A robot joint's reducer has to turn the joint's housing, and the arm beyond it, against this part with up to 61 N m. The part is held by the link on the table's side (at the first joint, the base). Measured along the axis from the reducer's output face (z = 0), the reducer offers a 59.96 mm ring with eight M3 screw places on a 54 mm circle from 0°, and other screw heads on a 74 mm circle come down to z = 4.5. The holding link's socket is 78 mm in bore, runs from z = −3.35 to −13.35, and has eight radial M4 × 10 screws, 45° apart from 22.5°, at z = −8.65, whose tips reach 32.6 mm radius. A PTFE seal ring rubs on a 78 mm track from z = −3 to 0.5. In the centre, a 12.03 mm wire tube with a 10.4 mm bore is held, and a turning 15 mm shaft nose ends at z = −3 in a 15 × 21 × 3 mm seal. Splashes must not pass; 3,000 a year.

One turned piece keeps the reducer, the tube and the holding link on one axis. It is 7075-T6, turned smooth at the rim because the PTFE ring rubs there.

The rim is 77.96 mm across and serves as both seal track and spigot. It is 6.5 mm thick, which gives each M4 about 6.4 mm of thread. A groove 1.3 mm wide, just inside the socket's mouth, takes a 1 mm O-ring against splashes.

A 5 mm web carries the torque to the reducer: 61 / (8 × 0.027) = 282 N at each M3. A lip 1.5 mm high centres the reducer's ring and stays 3 mm below the screw heads.

The hub has a 12 mm seat, 8.55 mm long, into which the wire tube is pressed, and a 21 mm pocket for the seal. Between hub and rim the metal is turned away to 8.35 mm depth, which also gives access to the M3 heads.

CAD program (build123d, mm):

```python
"""Large output flange. The reducer's output face, z = 0 in the brief, lies at z = -54.5 here; up is the same."""

import math
from dataclasses import dataclass
from build123d import *

JOINT_GAP = 0.35
CLEARANCE_HOLE = {2: 2.4, 2.5: 2.9, 3: 3.4, 4: 4.5, 6: 6.6}
SLIP = 0.04  # on the diameter of spigots and bonded seats
JOURNAL_OVER = 0.01
LEAD_IN, EDGE_BREAK = 0.5, 0.3
WALL = 3
DRAFT = 1.2
PORT_STEP = 0.5  # the port is this much slimmer than the barrel
SOCKET_WALL = 5
RING_LIP = 0.8
RING_THICK = 1.2
BEARING_WIDE = 5
BEARING_SECTION = 4.5
SEAL_SECTION = 3
SEAL_TRACK_UNDER, SEAL_POCKET = 0.1, 3.5
SPIGOT_CORD_ROOM = 0.8
SPIGOT_GROOVE = (0.7, 2)
END_WINDING = 3.5
FLANGE_PLATE = 5
FLANGE_PILOT = 1.5
TUBE_WALL = 0.8
TUBE_SHOULDER = 0.4
PLATE_THICK, PLATE_PILOT = 5, 1.5
RETAINER_SLEEVE = 2.5
RETAINER_FLANGE = 1.2
BRAKE_NUT_THICK = 2.5
BRAKE_NUT_ROOM = 0.4
SHIM, STAR_THICK, STAR_SPRING = 0.5, 1.5, 1.6
STAR_LIFT = BEARING_WIDE - PLATE_PILOT + RETAINER_SLEEVE + RETAINER_FLANGE + SHIM - PLATE_THICK  # over the bearing plate
BOARD_POST, COVER_POST, CAP_POST = 12, 7, 4
BOARD_THICK = 1.6
COVER_THICK = 2
ENCODER_GAP = 0.4
MAGNETIC_READER = (4, 4, 1.2)


@dataclass(eq=False)
class Size:
    """One size of joint module."""

    name: str
    radius: float
    out: float  # from the port's axis to the output end
    port: float  # from the joint's axis to the port's face
    blend: float
    band: float  # width of the rubber ring that covers a socket's radial screws
    rim: float  # height and slant of the cap's seat
    rim_slant: float
    top: float  # height and slant of the cap's face
    top_slant: float
    cap_round: float
    cap_draft: float
    socket: float  # depth of the coupling
    spigot_wall: float
    coupling_screw: tuple
    gear_size: int
    gear_d: float
    gear_ring: float  # length of the output bearing with the flexspline's rim
    gear_circle: float
    gear_screw: tuple
    gear_screws: int
    teeth_d: float
    spline_d: float
    spline_wide: float
    spline_circle: float
    spline_screws: int
    flange_screw: tuple
    front_wall: float
    stator_d: float
    stator_long: float
    rotor_d: float
    shaft_d: float
    tube_d: float
    tube_bearing: tuple  # outside, width
    post_r: float
    brake_r: float
    plug_r: float
    wire_d: float

    def __post_init__(s):
        s.port_r = s.radius - PORT_STEP
        s.spigot_r = s.radius - SOCKET_WALL
        s.room_r = s.radius - WALL
        s.shaft_r = s.shaft_d / 2
        s.bearing_r = s.shaft_r + BEARING_SECTION
        s.journal_r = s.shaft_r + JOURNAL_OVER / 2
        s.track_r = s.shaft_r - SEAL_TRACK_UNDER / 2  # the front bearing passes over it freely
        s.nose_r = s.shaft_r - 1
        s.seal_r = s.shaft_r + SEAL_SECTION
        s.rotor_seat_r = s.shaft_r + 1.25
        s.wave_seat_r = s.shaft_r - 0.5
        s.barrel_r = s.stator_d / 2 + 2.5
        s.board_r = s.post_r + 3.3
        s.spline_z = -s.out + 3
        s.gear_z = s.spline_z + s.spline_wide + s.gear_ring
        s.floor_z = s.gear_z + s.front_wall
        s.stack_z = s.floor_z + 1 + END_WINDING
        s.stack_long = s.stator_long - 2 * END_WINDING
        s.plate_z = s.floor_z + s.stator_long + 3
        s.retainer_z = s.plate_z - PLATE_PILOT + BEARING_WIDE
        s.star_z = s.plate_z + PLATE_THICK + STAR_LIFT
        s.hub_z = s.star_z + STAR_THICK + SHIM + STAR_SPRING
        s.disc_z = s.hub_z + BRAKE_NUT_THICK + BRAKE_NUT_ROOM
        s.board_z = s.plate_z + PLATE_THICK + BOARD_POST
        s.parts_z = s.board_z + BOARD_THICK
        s.cover_z = s.parts_z + COVER_POST
        s.boss_z = s.cover_z + COVER_THICK + CAP_POST
        s.magnet_z = s.parts_z + MAGNETIC_READER[2] + ENCODER_GAP
        s.tube_bearing_z = s.cover_z + (COVER_THICK - s.tube_bearing[1]) / 2
        s.spigot_z = -s.out - JOINT_GAP - s.socket
        s.tube_z = s.spigot_z + 1
        s.tube_top = s.tube_bearing_z + s.tube_bearing[1] + EDGE_BREAK
        s.tube_r = s.tube_d / 2
        s.ring_seat_r = s.tube_r + TUBE_SHOULDER
        s.way_r = s.tube_r - TUBE_WALL
        s.flange_hub_r = s.nose_r + SEAL_SECTION + 2
        s.lead_x = s.barrel_r + 1.8  # where the motor leads and the bus wires rise
        s.bus_x = s.barrel_r + 4.6
        s.notch_x = s.barrel_r + 0.3
        s.motor_plug_x = s.lead_x - 8
        s.disc_r = s.brake_r - 4
        s.magnet_r = s.tube_r + 6

    def room_at(s, z):
        """Radius of the drafted inside of the shell."""
        return s.room_r + (z - s.rim) * slope(DRAFT)


LARGE = Size("Large", radius=44, out=57.5, port=58.5, blend=8, band=9, rim=30, rim_slant=22, top=52, top_slant=7, cap_round=7, cap_draft=2,
             socket=10, spigot_wall=6.5, coupling_screw=(4, 10), gear_size=17, gear_d=80, gear_ring=19, gear_circle=74, gear_screw=(3, 25), gear_screws=12,
             teeth_d=44, spline_d=60, spline_wide=7.5, spline_circle=54, spline_screws=8, flange_screw=(3, 18), front_wall=6, stator_d=60, stator_long=30, rotor_d=36,
             shaft_d=17, tube_d=12, tube_bearing=(18, 4), post_r=36, brake_r=25, plug_r=27, wire_d=1.8)
COUPLING_SCREWS = 8  # in each socket


def slope(degrees):
    return math.tan(math.radians(degrees))


def polar(r, degrees):
    return r * math.cos(math.radians(degrees)), r * math.sin(math.radians(degrees))


def ring_of(circle, count, start=None):
    """Places on a bolt circle; the first lies half a step round unless an angle is given."""
    first = 180 / count if start is None else start
    return [polar(circle / 2, first + k * 360 / count) for k in range(count)]


def corner_arc(before, at, after, r):
    """Start, middle and end of the arc that rounds a corner."""
    a, b = (before - at).normalized(), (after - at).normalized()
    half = math.acos(max(-1, min(1, a.dot(b)))) / 2
    return at + a * (r / math.tan(half)), at + (a + b).normalized() * (r / math.sin(half) - r), at + b * (r / math.tan(half))


def outline(points):
    """A face through corners (x, y) or (x, y, radius)."""
    at = [Vector(p[0], p[1]) for p in points]
    corners = [corner_arc(at[k - 1], at[k], at[(k + 1) % len(at)], p[2]) if len(p) > 2 else (at[k],) for k, p in enumerate(points)]
    edges = []
    for here, ahead in zip(corners, corners[1:] + corners[:1]):
        if len(here) == 3:
            edges.append(Edge.make_three_point_arc(*here))
        if (ahead[0] - here[-1]).length > 1e-6:
            edges.append(Edge.make_line(here[-1], ahead[0]))
    return Face(Wire(edges))


def turn(points, mode=Mode.ADD):
    """Revolves a profile of (radius, z) in the part that is being built."""
    revolve(Plane.XZ * outline(points), Axis.Z, mode=mode)


def box_outline(x0, x1, y0, y1, r=None):
    return [(x, y, r) if r else (x, y) for x, y in ((x0, y0), (x1, y0), (x1, y1), (x0, y1))]


def rod(d, z0, z1):
    return Solid.make_cylinder(d / 2, z1 - z0, Plane.XY.offset(z0))


def cut(tool, *places):
    """Takes a tool's shape out of the part that is being built, at each place."""
    with Locations(*(places or [(0, 0)])):
        add(tool, mode=Mode.SUBTRACT)


def radial(r, angle, z):
    """A place on a cylinder, with its z pointing outward."""
    return Rot(0, 0, angle) * Pos(r, 0, z) * Rot(0, 90, 0)


def coupling_places(s, r=None):
    """The radial screws of a socket whose face is z = 0, at radius r; without r, at the floor of the cover ring's groove."""
    step = 360 / COUPLING_SCREWS
    return [radial(r or s.radius - RING_THICK, (k + 0.5) * step, -RING_LIP - s.band / 2) for k in range(COUPLING_SCREWS)]


def cut_spigot_threads(s, place):
    """Radial threads of the spigot that enters the socket at that place."""
    cut(rod(s.coupling_screw[0], -s.spigot_wall - 1, 0.5), *[place * p for p in coupling_places(s, s.spigot_r)])


def flange_screw_places(s):
    return ring_of(s.spline_circle, s.spline_screws, 0)


def closed(profile):
    outside, inside = profile
    return [*outside, *reversed(inside)]


def output_place(s):
    """The socket that a module's output flange enters."""
    return Pos(0, 0, -s.out - JOINT_GAP)


def output_flange_profile(s):
    """The inside runs through the seats of wire tube and nose seal to the pilot for the gear."""
    r, top, floor = s.spigot_r - SLIP / 2, s.spline_z + FLANGE_PILOT, s.spline_z - SEAL_POCKET
    seal_r, pilot_r, groove_r = s.nose_r + SEAL_SECTION, s.spline_d / 2, s.spigot_r - SPIGOT_CORD_ROOM
    near, far = (-s.out - JOINT_GAP - deep for deep in SPIGOT_GROOVE)
    return ([(r - LEAD_IN, s.spigot_z), (r, s.spigot_z + LEAD_IN), (r, far), (groove_r, far), (groove_r, near), (r, near), (r, top - LEAD_IN), (r - LEAD_IN, top)],
            [(s.way_r, s.spigot_z), (s.way_r, s.tube_z), (s.tube_r, s.tube_z), (s.tube_r, floor - EDGE_BREAK), (s.tube_r + EDGE_BREAK, floor),
             (seal_r, floor), (seal_r, s.spline_z - LEAD_IN), (seal_r + EDGE_BREAK, s.spline_z), (pilot_r, s.spline_z), (pilot_r, top - EDGE_BREAK), (pilot_r + EDGE_BREAK, top)])


s = LARGE

with BuildPart() as flange:
    turn(closed(output_flange_profile(s)))
    turn(box_outline(s.flange_hub_r, s.spigot_r - s.spigot_wall, s.spigot_z, s.spline_z - FLANGE_PLATE), Mode.SUBTRACT)
    cut(rod(CLEARANCE_HOLE[s.flange_screw[0]], s.spline_z - FLANGE_PLATE, s.spline_z), *flange_screw_places(s))
    cut_spigot_threads(s, output_place(s))

result = flange.part
```
